The motor pod of a quadcopter grips the end of its arm, a thin aluminium tube of 35 mm outside, in a two-part clamp. The lower part belongs to the pod. Yours is the loose upper part.

Datum: the rotor's vertical axis and the tube's axis. The lower part reaches from 54 to 100 mm inboard of the rotor's axis and stops 0.5 mm below the tube's. It has M3 threads at 69 and 79 mm, 23 mm either side. The pod's body starts at 54 mm and the blades pass more than 40 mm above the tube's axis.

At 76 mm the tube has a 4.1 mm hole on top. An M4 screw through your part must enter it, so that the motor can't turn on the tube or slide off. Full thrust is 99 N, which makes 7.6 N m at the clamp's middle. It is exposed to rain. Quantity: 1,200 a year.

Thrust and screws ask for a stiff half-ring with lugs, and 1,200 a year is a fair number for milling from 6061-T6 bar. The lugs are cut from above and the tube's saddle from the end.

The ring is 2.5 mm thick round the 35 mm bore and 45.5 mm long, which leaves 0.5 mm to the pod's body. It stops 0.5 mm above the tube's axis, so the two parts have 1 mm to close and grip the tube before they touch.

Lugs are needed only at the screws: they are 20 mm long and reach 27 mm out, with large blends into the ring. Spot faces of 6 mm give the M3 heads a flat seat over 5 mm of metal.

The M4 thread on top goes through the full 2.5 mm wall. Its screw mainly locates in the tube's hole; the clamp carries the load. Two shallow flats lie on top, either side of it.

CAD program (OpenSCAD, mm):

```openscad
// Pod cap.

$fn = 192;

CLEAR_M3 = 3.4;
TUBE_D = 35;
ROOT_SPLIT = 1;
// shallow flats on top of the ring, either side of the M4 screw
FLAT_L = 10;
FLAT_DEPTH = 0.7;
FLAT_PITCH = 25;
NECK_D = 40;
NECK_FROM = -100;
NECK_TO = -54;
LUG_X = [-84, -64];
LUG_Y = 27;
LUG_Z = 7;
LUG_BLEND = 6;
POD_SCREWS = [for (x = [-79, -69], y = [-23, 23]) [x, y]];
RIVET_X = -76;
eps = 0.01;

// An outline from its right half.
function both_sides(half) = concat(
    half,
    [for (i = [len(half) - 1 : -1 : 0]) [-half[i].x, half[i].y]]
);

module sleeve_flats(screw_x, top) {
    for (x = [screw_x - FLAT_PITCH / 2, screw_x + FLAT_PITCH / 2])
        translate([x - FLAT_L / 2, -10, top - FLAT_DEPTH])
            cube([FLAT_L, 20, FLAT_DEPTH + 1]);
}

// Half of the tube clamp with its lugs, seen along the arm: above the split.
module neck_section() {
    r = NECK_D / 2;
    blend = LUG_BLEND + 0.2;
    centre = [sqrt(pow(r + blend, 2) - pow(LUG_Z + blend, 2)), LUG_Z + blend];
    touch = 180 + atan2(centre.y, centre.x);
    steps = 32;
    arc = [for (i = [0 : steps])
        let (a = 270 + (touch - 270) * i / steps)
        centre + blend * [cos(a), sin(a)]];

    difference() {
        intersection() {
            union() {
                circle(r);
                polygon(both_sides(concat([[LUG_Y, 0], [LUG_Y, LUG_Z]], arc)));
            }
            translate([-30, ROOT_SPLIT / 2])
                square([60, 30]);
        }
        circle(TUBE_D / 2);
    }
}

// The clamp in plan: lugs between two waists.
module neck_plan(end) {
    w = NECK_D / 2 + 0.5;
    blend = 3.1;
    offset(r = -blend) offset(delta = blend) {
        translate([NECK_FROM - 1, -w])
            square([end - NECK_FROM + 1, 2 * w]);
        translate([LUG_X[0], -LUG_Y - 2])
            square([LUG_X[1] - LUG_X[0], 2 * (LUG_Y + 2)]);
    }
}

difference() {
    intersection() {
        translate([NECK_FROM, 0, 0])
            rotate([90, 0, 90])
                linear_extrude(NECK_TO - 0.5 - NECK_FROM)
                    neck_section();
        linear_extrude(60, center = true)
            neck_plan(NECK_TO);
    }
    for (p = POD_SCREWS) {
        translate([p.x, p.y, LUG_Z - 1.5])
            cylinder(d = 6, h = 15);
        translate([p.x, p.y, 0])
            cylinder(d = CLEAR_M3, h = LUG_Z);
    }
    translate([RIVET_X, 0, NECK_D / 2 - 5])
        cylinder(d = 4, h = 5 + eps);
    sleeve_flats(RIVET_X, NECK_D / 2);
}
```
